This wall closes the back of a robot's cutting room against chips. Datum: the room's centre line and the deck's top face; x is to the right seen from the front, z up.

The room is 994 mm wide and 938 high. Behind the wall, tapped M5 strips have holes at x ±484.5, z 83 to 871 in steps of 197; at x ±454, z 54 to 814 in steps of 152; and at z 902, x 0, ±195 and ±390. The side walls' flanges share the ±484.5 row from the front.

The robot's elbow swings into a tray 40 mm deep behind the wall, clear inside over x ±383, z 190 to 846. The tray is fixed to this wall for good.

Cable seals need holes of 44 at (-200, 88), and of 30 at (40, 118), (405, 38) and (340, 893). One per machine, 50 a year.

The wall carries only itself and the tray, so 2 mm S235 is enough. The strips behind hold it flat along both sides and the top, and the tray stiffens its middle. It therefore needs no bends: one flat laser-cut sheet, 992 × 937 mm, with 1 mm of play at each side and at the top so that it drops in between the skins.

The opening is 766 × 656 mm, the tray's clear inside. The tray's edges butt against the sheet's back and are welded there, and the elbow meets no step.

The 27 screw holes are 5.5 mm, which gives M5 screws only 0.25 mm each way. The strips can move further than that in welding, so they must be drilled and tapped after it, through a plate with this wall's hole pattern. The four cable holes are laser-cut in the same pass as the wall's screw holes. Wall and tray are powder coated together.

The part in build123d (millimetres):

```python
"""Rear wall, where it stands in the machine: z is up from the floor, with the deck's top face at SILL; y runs to the rear, with the wall's front face at WALL_END."""

import math
from build123d import *

CLEAR = {3: 3.4, 4: 4.5, 5: 5.5, 6: 6.6, 8: 9, 10: 11}  # ISO 273, medium
FRONT = (0, -1, 0)
STANDING = (Align.CENTER, Align.CENTER, Align.MIN)
CUT = Mode.SUBTRACT


def across(y):
    """The plane at y, for sketches in (x, z); it looks to -y."""
    return Plane.XZ.offset(-y)


def spots(points, way):
    """Places at the points, with their z axis along way: a screw there has its head that way."""
    return [Plane(tuple(p), z_dir=way).location for p in points]


def closed(arcs):
    """The face inside a round of corners and arcs, each (start, middle, end), which straight lines link."""
    edges = []
    for (start, middle, end), following in zip(arcs, arcs[1:] + arcs[:1]):
        if (end - start).length > 1e-6:
            edges.append(Edge.make_three_point_arc(start, middle, end))
        if (following[0] - end).length > 1e-6:
            edges.append(Edge.make_line(end, following[0]))
    face = Face(Wire(edges))
    return face if face.normal_at().Z > 0 else -face


def outline(points):
    """The face through corners (u, v), or (u, v, radius) where they are rounded."""
    arcs = []
    for before, here, after in zip([points[-1], *points], points, [*points[1:], points[0]]):
        p, radius = Vector(*here[:2]), here[2] if len(here) > 2 else 0
        a, b = ((Vector(*q[:2]) - p).normalized() for q in (before, after))
        half = math.radians(a.get_angle(b)) / 2
        run, sag = radius / math.tan(half), radius / math.sin(half) - radius
        arcs.append((p + a * run, p + (a + b).normalized() * sag if radius else p, p + b * run))
    return closed(arcs)


def panel(u0, u1, v0, v1, radius=0):
    return outline([(u0, v0, radius), (u1, v0, radius), (u1, v1, radius), (u0, v1, radius)])


def rod(d, z0, z1, at=Location(), mode=Mode.ADD):
    """A round from z0 to z1 along the z axis of one place or of several."""
    with Locations(*[place * Pos(0, 0, min(z0, z1)) for place in (at if isinstance(at, list) else [at])]):
        Cylinder(d / 2, abs(z1 - z0), align=STANDING, mode=mode)


def bore(d, z0, z1, at=Location()):
    rod(d, z0, z1, at, CUT)


HALF = 500
TOP = 1542
SILL = 602
WALL_END = 1460
SKIN = 3
SHEET = 2
INNER, EAVES = HALF - SKIN, TOP - SHEET
SEAM_X = INNER - 12.5  # line of the screws in the side walls' flanges
RECESS_X = 385
RECESS_Z = (790, 1450)
BACK_SCREWS_X, BACK_SCREWS_TOP, BACK_PITCH = 454, 1504, (195, 152)  # the wall's own screws: x of those along its sides, z of those along its top, and the pitches in x and z
ARM_X = -200
SEAM_Z = [685 + 197 * k for k in range(5)]
WALL_SCREWS = spots([(s * SEAM_X, WALL_END - SHEET, z) for s in (-1, 1) for z in SEAM_Z], FRONT)
BACK_SCREWS = spots([(s * BACK_SCREWS_X, WALL_END, 656 + BACK_PITCH[1] * k) for s in (-1, 1) for k in range(6)] + [(BACK_PITCH[0] * k, WALL_END, BACK_SCREWS_TOP) for k in range(-2, 3)], FRONT)
LEAD_HOLES = {"arm": (ARM_X, 690, 44), "tool": (40, 720, 30), "signal": (405, 640, 30), "roof": (340, 1495, 30)}  # x, z, diameter of the cable holes


def lead_holes(y, *names):
    for x, z, d in (LEAD_HOLES[name] for name in names):
        bore(d, -5, 5, spots([(x, y, z)], FRONT))


with BuildPart() as part:
    extrude(across(WALL_END + SHEET) * panel(1 - INNER, INNER - 1, SILL, EAVES - 1), SHEET)
    extrude(across(WALL_END + SHEET) * panel(SHEET - RECESS_X, RECESS_X - SHEET, RECESS_Z[0] + SHEET, RECESS_Z[1] - SHEET, 4), SHEET, mode=CUT)
    bore(CLEAR[5], -2 * SHEET, 0, WALL_SCREWS + BACK_SCREWS)
    lead_holes(WALL_END, *LEAD_HOLES)

result = part.part
```
